- Sits on the shaft of a small toy motor and drives a plastic gear.
- Datum: the motor's front face. The 1.5 mm knurled shaft stands out 6.5 mm; a 4 mm boss is 1 mm high.
- Mating gear: 44 teeth, module 0.5, 20 degrees, no profile shift, teeth thinned by 0.1 mm, 13.7 mm between centres. Its teeth lie from 3.2 to 5.2 mm out, and it floats by 0.2 mm each way.
- The ratio should be the largest that this gear allows in one stage.
- 0.68 mN m at stall, 6,000 rpm free, both directions, dry.
- Pressed on by the buyer in a vice, while a pin through the 1.8 mm hole in the motor's rear cap backs the shaft.
- Yearly need: 1,000.

Few teeth give a large ratio, but a standard 10-tooth pinion at 20 degrees is undercut. Shifting the profile outward by 0.4 module all but removes that, and it also suits the 13.7 mm centres, which are 0.2 mm over the standard distance. The tips come to 6.4 mm across, and the contact ratio is about 1.4.

The pinion is 4.5 mm long and is pressed on until flush with the shaft's end, a position that a vice jaw finds by itself. It then starts 2 mm from the motor, clear of the boss, and overlaps the gear by more than 1 mm on both sides, well over its float.

It is moulded in acetal, which runs dry. The 1.45 mm bore grips the shaft, and about 1.35 mm of wall remains under the tooth roots. A lead-in at each end lets it go on either way round.

The model, in FreeCAD:

```python
"""Pinion. z runs out along the shaft; z = 0 is the end toward the motor, 2 mm out from the motor's front face."""

import math
import FreeCAD as App
import Part
from FreeCAD import Vector

PRESS = 0.05  # the bore is so much under the shaft
BORE_MOUTH, BORE_LEAD = 0.2, 0.5  # a press bore's lead-in, which clears the knurl's crests: across and along
MODULE, PRESSURE_ANGLE, ROOT_R = 0.5, 20, 0.15
PINION_SHIFT = 0.4
PINION_TEETH = 10
PINION_W = 4.5  # pressed on until it is flush with the shaft's end
SHAFT_D = 1.5


def polar(length, degrees):
    return Vector(length * math.cos(math.radians(degrees)), length * math.sin(math.radians(degrees)), 0)


def arc(start, middle, end):
    return Part.Arc(start, middle, end).toShape()


def gear_outline(teeth, shift=0):
    """Involute teeth, one of them on +x; the flanks are radial inside the base circle."""
    pitch = MODULE * teeth / 2
    base, tip, root = pitch * math.cos(math.radians(PRESSURE_ANGLE)), pitch + (1 + shift) * MODULE, pitch - (1.25 - shift) * MODULE
    thickness = MODULE * (math.pi / 2 + 2 * shift * math.tan(math.radians(PRESSURE_ANGLE)))
    involute = lambda r: math.sqrt((r / base) ** 2 - 1) - math.acos(base / r)
    half = lambda r: math.degrees(thickness / (2 * pitch) + involute(pitch) - involute(max(r, base)))
    step = 360 / teeth
    radii = [base + (tip - base) * (k / 5) ** 1.5 for k in range(6)]

    # the root fillet touches the root circle at root_end and the radial flank at flank_start
    root_end = half(root) + math.degrees(math.asin(ROOT_R / (root + ROOT_R)))
    flank_start = math.sqrt((root + ROOT_R) ** 2 - ROOT_R ** 2)

    def flank(at, side):
        """Root fillet, radial line and involute, from the root out to the tip."""
        centre = polar(root + ROOT_R, at + side * root_end)
        on_root = polar(root, at + side * root_end)
        on_flank = polar(flank_start, at + side * half(root))
        toward_corner = (on_root - centre) + (on_flank - centre)
        toward_corner.normalize()
        curve = Part.BSplineCurve()
        curve.interpolate([polar(r, at + side * half(r)) for r in radii])
        return [
            arc(on_root, centre + toward_corner * ROOT_R, on_flank),
            Part.LineSegment(on_flank, polar(base, at + side * half(base))).toShape(),
            curve.toShape(),
        ]

    edges = []
    for at in (k * step for k in range(teeth)):
        edges += flank(at, -1)
        edges.append(arc(polar(tip, at - half(tip)), polar(tip, at), polar(tip, at + half(tip))))
        edges += reversed(flank(at, 1))
        edges.append(arc(polar(root, at + root_end), polar(root, at + step / 2), polar(root, at + step - root_end)))
    return Part.Face(Part.Wire(edges))


def shaft_bore(d, length):
    """A press bore along z, with a lead-in at each end."""
    r = (d - PRESS) / 2
    points = [(0, 0), (r + BORE_MOUTH, 0), (r, BORE_LEAD), (r, length - BORE_LEAD), (r + BORE_MOUTH, length), (0, length), (0, 0)]
    profile = Part.Face(Part.makePolygon([Vector(x, 0, z) for x, z in points]))
    return profile.revolve(Vector(0, 0, 0), Vector(0, 0, 1), 360)


outline, bore = gear_outline(PINION_TEETH, shift=PINION_SHIFT), shaft_bore(SHAFT_D, PINION_W)
pinion = outline.extrude(Vector(0, 0, PINION_W)).cut(bore)

result = pinion
Part.show(result)
```
